A handling robot's welded pedestal has its supply cables running down the outside, and this half shell guards them from pallet trucks and dust. Heights are from the top of the floor plate, on which it stands, and angles from the shell's middle. It screws to the rim of a 1,100 mm round flange, through three M5 threads at height 881.5 and at -75, 0 and 75 degrees; it should also hide the edge of a 1,080 mm plate whose top lies at 930. A matching half covers the other side. At the +90 degree seam a 27 mm motor cable and several thinner lines enter between 835 and the flange's underside at 868, through an opening about 80 mm wide that both halves share. Over this seam hangs a junction box, which reaches 193 mm to either side and has its underside at 955. Floor anchors on a 1,154 mm circle, just outside the shell, stand 28 mm high. Fitters lift it off to reach the cables. The yearly need is 200.

The flange gives the radius, so the shell is a plain half cylinder of 1,100 mm inside diameter. It is laser cut from 2 mm DC01, rolled and painted; no tool is needed. The sheet weighs 1.72 x 0.935 m x 15.7 kg/m² = 25 kg, which two fitters handle easily, while 3 mm would make it 38 kg.

It is 935 mm high and so stands 5 mm above the upper plate's top, except near the junction box. It spans 178.5 degrees, which leaves a 14 mm gap at each seam, so that rolling errors don't make the halves clash. At one upper corner a notch of 3.5 degrees, down to 800, gives 34 mm of the cable opening; the seam's gap and the other half give the rest. Three 5.5 mm holes take the screws. The floor plate carries the weight.

To pass over the anchors, the shell must rise 30 mm with the junction box in place. With its top edge at 935 all round it would meet the box after 20 mm, and with a notch down to 835 it would squeeze the motor cable against the flange after 6 mm. So the top edge is cut down to 920 from the cable seam to 67 degrees, and the notch reaches down to 800. Raised by 30 mm, the shell clears the box by 5 mm and leaves 38 mm under the flange, or 35 mm over the notch's trim, for the 27 mm cable. This bares 10 mm of the upper plate's edge, nearly all of it under the box. The other half's designer is asked for the same top edge, notch and trim.

The cables would chafe on the bare 2 mm sheet, so push-on rubber edge trim, 3 mm thick, covers the notch's edges after painting: 34 mm along its foot and 65 mm up its side. It ends 3 mm below the flange, since the shell lies against the flange's rim. As they lift the shell, the fitters draw this corner out by 3 mm, so that the trim passes the flange; the thin sheet gives that far under a light pull.

The part in build123d (millimetres):

```python
"""Left cladding."""

from build123d import *

X = Vector(1, 0, 0)
Y = Vector(0, 1, 0)


def facing(normal, x=0, y=0, z=0, turn=0):
    plane = Plane((x, y, z), x_dir=Y if abs(normal.X) > 0.9 else X, z_dir=normal)
    return Plane(plane.location * Rot(0, 0, turn))


def spaced(pitch, count, middle=0):
    return [middle + pitch * (k - (count - 1) / 2) for k in range(count)]


CLEARANCE = {3: 3.2, 4: 4.5, 5: 5.5, 6: 6.6, 8: 9, 10: 11, 12: 13.5, 16: 17.5, 20: 22, 24: 26}
PEDESTAL_HEIGHT = 960
FLOOR_T = 30
HEAD_D = 1100
HEAD_T = 27
TOP_T = 35
HEAD_Z = PEDESTAL_HEIGHT - TOP_T - HEAD_T
CLADDING_T, CLADDING_SPAN, CLADDING_HEIGHT = 2, 178.5, PEDESTAL_HEIGHT + 5 - FLOOR_T
CLADDING_SCREWS = spaced(75, 3)
TOP_NOTCH = (3.5, 135)  # degrees and depth; below the flange, rubber trim covers its edges
LOW_TOP = (67, 920)  # from this angle to the cable seam the top edge is so high, to pass under the junction box


def rod(d, z0, z1, plane=Plane.XY, at=(0, 0)):
    return Solid.make_cylinder(d / 2, z1 - z0, Plane(plane.location * Pos(*at, z0)))


def outline(points, corner=0):
    face = Face(Wire.make_polygon(points))
    return face.fillet_2d(corner, face.vertices()) if corner else face


def remove(*solids):
    add(solids, mode=Mode.SUBTRACT)


def spanning(u0, u1, v0, v1):
    return outline([(u0, v0), (u1, v0), (u1, v1), (u0, v1)])


LEFT_NOTCHES = [(CLADDING_SPAN / 2 - TOP_NOTCH[0], CLADDING_SPAN / 2, CLADDING_HEIGHT - TOP_NOTCH[1], CLADDING_HEIGHT),
                (LOW_TOP[0], CLADDING_SPAN / 2, LOW_TOP[1], CLADDING_HEIGHT)]
CLADDING_SCREW_Z = HEAD_Z + HEAD_T / 2 - FLOOR_T
notches = LEFT_NOTCHES

section = lambda a, z0, z1, more=0: Rot(0, 0, a) * (Plane.XZ * spanning(HEAD_D / 2 - more, HEAD_D / 2 + CLADDING_T + more, z0, z1))
with BuildPart() as shell:
    revolve(section(-CLADDING_SPAN / 2, 0, CLADDING_HEIGHT), Axis.Z, CLADDING_SPAN)
    for a0, a1, z0, z1 in notches:
        revolve(section(a0, z0, z1, 1), Axis.Z, a1 - a0, mode=Mode.SUBTRACT)
    remove(*[Rot(0, 0, a) * rod(CLEARANCE[5], -5, 5, facing(X, HEAD_D / 2, z=CLADDING_SCREW_Z)) for a in CLADDING_SCREWS])

result = shell.part
```
